Patients on a treadmill hold on to the front end of a handrail, and this is the bar in their hands. It starts in the rail's steel end plate, 4.76 mm thick with a 32.2 mm hole, behind which the rail is hollow. Next to the plate it must run straight for at least 200 mm, because a switch holder with a 32.5 mm bore, 68 mm long, slides there and a 25 mm strap goes round it. Beyond that it turns across in front of the patient, where a soft sleeve of 32 mm bore is pushed on. It must take 500 N in any direction at its far end. 120 a year, indoors.

One bent tube gives the straight run and the hand part without a joint under the patient's palm. The plate, the switch holder and the sleeve all call for 32 mm outside.

The tube runs 30 mm into the hollow rail, which does not guide it. The plate alone, with 0.2 mm of play in its hole, lets it tilt by about 2°, so a jig must hold it square while it is welded. From the plate, 260 mm stay straight. Then it bends 85° on a 90 mm radius and goes on for 240 mm, enough for both hands side by side. The radius is 2.8 times the diameter, which a mandrel bender makes without flattening the tube, so the sleeve still slides over. The stiff switch holder does not: over its 68 mm the bend bows by 6.7 mm, and its bore leaves 0.5 mm. It must go on from the straight end before the tube is welded to the plate.

A push at the far end acts up to 490 mm from the plate: 245 N·m. With a 3 mm wall the section modulus is 1,815 mm³, so the stress is 135 MPa. S355 carries that with a factor of 2.6, and it welds to the steel plate.

The model, in CadQuery:

```python
"""Grip tube. x = 0 is the back of the rail's end plate, 4.76 mm behind its front; the tube runs forward along -x and bends toward z, which in place points across in front of the patient and a little up."""

import math
import cadquery as cq

GRIP_D = 32
GRIP_RUN = 265
GRIP_R = 90
GRIP_ANGLE = 85
GRIP_END = 240
GRIP_IN = 30


def bend_point(angle):
    """The point of the bend's centre line, in x and z, after turning by angle."""
    a = math.radians(angle)
    return (-GRIP_RUN - GRIP_R * math.sin(a), GRIP_R * (1 - math.cos(a)))


path = (
    cq.Workplane("XZ")
    .moveTo(GRIP_IN, 0)
    .lineTo(-GRIP_RUN, 0)
    .threePointArc(bend_point(GRIP_ANGLE / 2), bend_point(GRIP_ANGLE))
    .polarLine(GRIP_END, 180 - GRIP_ANGLE)
)

result = (
    cq.Workplane("YZ", origin=(GRIP_IN, 0, 0))
    .circle(GRIP_D / 2)
    .circle((GRIP_D - 6) / 2)
    .sweep(path)
)
```
